- Carries one end of a floating brush deck once the roller's bristles have given 2.5 mm. It slides on wet shop floors at 0.8 m/s under about 35 N.
- Datum: the roller's axis, 30 above the floor in new condition; y to the rear.
- It mounts on the outer face of a flat steel plate whose lower edge is 9 above the floor. Two M4 threads in it lie 33 and 53 behind the axis, 16 above the floor.
- A belt cover of radius 21.5 round the axis stands on the same face.
- It must ride over tile joints and mat edges.
- As the bristles wear, the deck must be able to sink further.
- Yearly need: 2,000.

Acetal slides well in water and doesn't mark tiles. The shape is flat, so I cut it by laser from 5 mm sheet and need no mould.

The sole stands 2.5 mm above the floor and is about 32 mm long. 35 N on 32 x 5 mm is 0.2 MPa, which is little for acetal. The front rises from the sole to a blunt tip 5 mm higher, and the rear corner is cut as well, so joints and mat edges don't catch in either direction.

The upper front edge slopes back to pass behind the belt cover, with 2.7 mm between them when new.

Two upright slots, 4.5 wide and 7.5 long, let the skid be set higher as the bristles wear. They allow 3 mm, and this sets where the sloping edge lies. An edge 1.5 mm further forward meets the cover after about 2.3 mm, and the last 0.7 mm is lost. This one still has 0.5 mm to the cover at the full 3 mm.

CAD program (CadQuery, mm):

```python
"""Right skid. z counts from the floor; the roller's axis lies at y = -122, z = 30, and the steel plate's outer face at x = -157."""

import cadquery as cq

PLATE = 3
CLEAR = {3: 3.4, 4: 4.5, 5: 5.5, 6: 6.6, 10: 10.5}  # clearance holes
DECK_X = (-154, 179)
SKID_T, SKID_Z, SKID_SET = 5, (2.5, 22), 3  # the skids land when the bristles have given 2.5, and are set higher as these wear
SKID_Y, SKID_SCREW_Y, SKID_SCREW_Z = ((-184, -88), (-110.5, -60)), ((-146, -100), (-89, -69)), 16  # left, right; the right one's front clears the belt cover also when set higher by SKID_SET
SKID_HOLES = [[(y, SKID_SCREW_Z) for y in ys] for ys in SKID_SCREW_Y]


def across(x):
    """A side view at x: y to the right, z up."""
    return cq.Workplane("YZ", origin=(x, 0, 0))


k = 1
x = DECK_X[0] - PLATE - SKID_T
nose = 15

(front, rear), (sole, top) = SKID_Y[k], SKID_Z
shoe = (
    across(x)
    .polyline([(front + 12, sole), (rear - 6, sole), (rear, sole + 4), (rear, top), (front + nose, top), (front, sole + 5)])
    .close()
    .extrude(SKID_T)
    .edges("|X")
    .fillet(2)
)
slots = (
    across(x)
    .pushPoints([(y, z - SKID_SET / 2) for y, z in SKID_HOLES[k]])
    .slot2D(SKID_SET + CLEAR[4], CLEAR[4], 90)
    .extrude(SKID_T)
)

result = shoe.cut(slots)
```
